- Joins the shaft, plastic hub and steel cup of a small fan rotor. 100,000 a year.
- Datum: rotor axis, z toward the inlet.
- Shaft: hardened steel, 2.995 mm, coming from below. It must hold without glue.
- Cup: 0.8 mm sheet from z = 26.2 to 27, with a 6 mm hole. It must be fastened for good.
- Hub: plastic, 2 mm thick, from z = 27 to 29, moulded round this piece.
- Preload spring: 4.2 mm outside, 0.45 mm wire, pushing up with 3 N at z = 24.5.
- Free height above: a guard at z = 32, to be cleared by 2 mm.
- Shock: the 50 g rotor at 30 g, so 15 N along the axis.

Three pieces have to run true to one bore, so this is turned from brass C260 in bar. It cuts less freely than leaded brass, but is ductile enough to stake.

- **Bore:** 2.97 mm, which grips the shaft with 0.025 mm of interference over about 5 mm.
- **Flange:** 12 mm across and 0.8 mm thick, above a 9 mm body. The hub is caught between flange and cup. The top lies at z = 29.8, 2.2 mm below the guard.
- **Collar:** 6 mm, it centres the cup. Below the sheet it is staked out to 7 mm, 0.5 mm thick. The shock shears that edge with 15 / (π × 6 × 0.5) = 1.6 MPa.
- **Spigot:** 4.8 mm across, it runs down to z = 24.5 and gives the 4.2 mm spring a full seat.

The model, in CadQuery:

```python
"""Bushing."""

import cadquery as cq

HUB_TOP = 29
SHAFT_D = 3
SHAFT_FIT = 0.005
SHAFT_PRESS = 0.025
CUP_T = 0.8
CUP_TOP = 27
BUSH_D, BUSH_FLANGE_D, BUSH_Z, BUSH_TOP = 9, 12, 24.5, 29.8  # the hub is caught between the flange and the cup
BUSH_BORE = SHAFT_D - SHAFT_FIT - SHAFT_PRESS
COLLAR_D, SPIGOT_D, STAKE_D, STAKE_H = 6, 4.8, 7, 0.5


def turned(*profile):
    """A solid of revolution about z through (radius, z) corners."""
    return cq.Workplane("XZ").polyline(profile).close().revolve(360, (0, 0), (0, 1))


def bushing(bore, *collar):
    return turned((bore / 2, BUSH_Z), (SPIGOT_D / 2, BUSH_Z), *collar, (COLLAR_D / 2, CUP_TOP), (BUSH_D / 2, CUP_TOP), (BUSH_D / 2, HUB_TOP),
                  (BUSH_FLANGE_D / 2, HUB_TOP), (BUSH_FLANGE_D / 2, BUSH_TOP), (bore / 2, BUSH_TOP))


z = CUP_TOP - CUP_T

result = bushing(BUSH_BORE, (SPIGOT_D / 2, z - STAKE_H), (STAKE_D / 2, z - STAKE_H), (STAKE_D / 2, z), (COLLAR_D / 2, z))
```
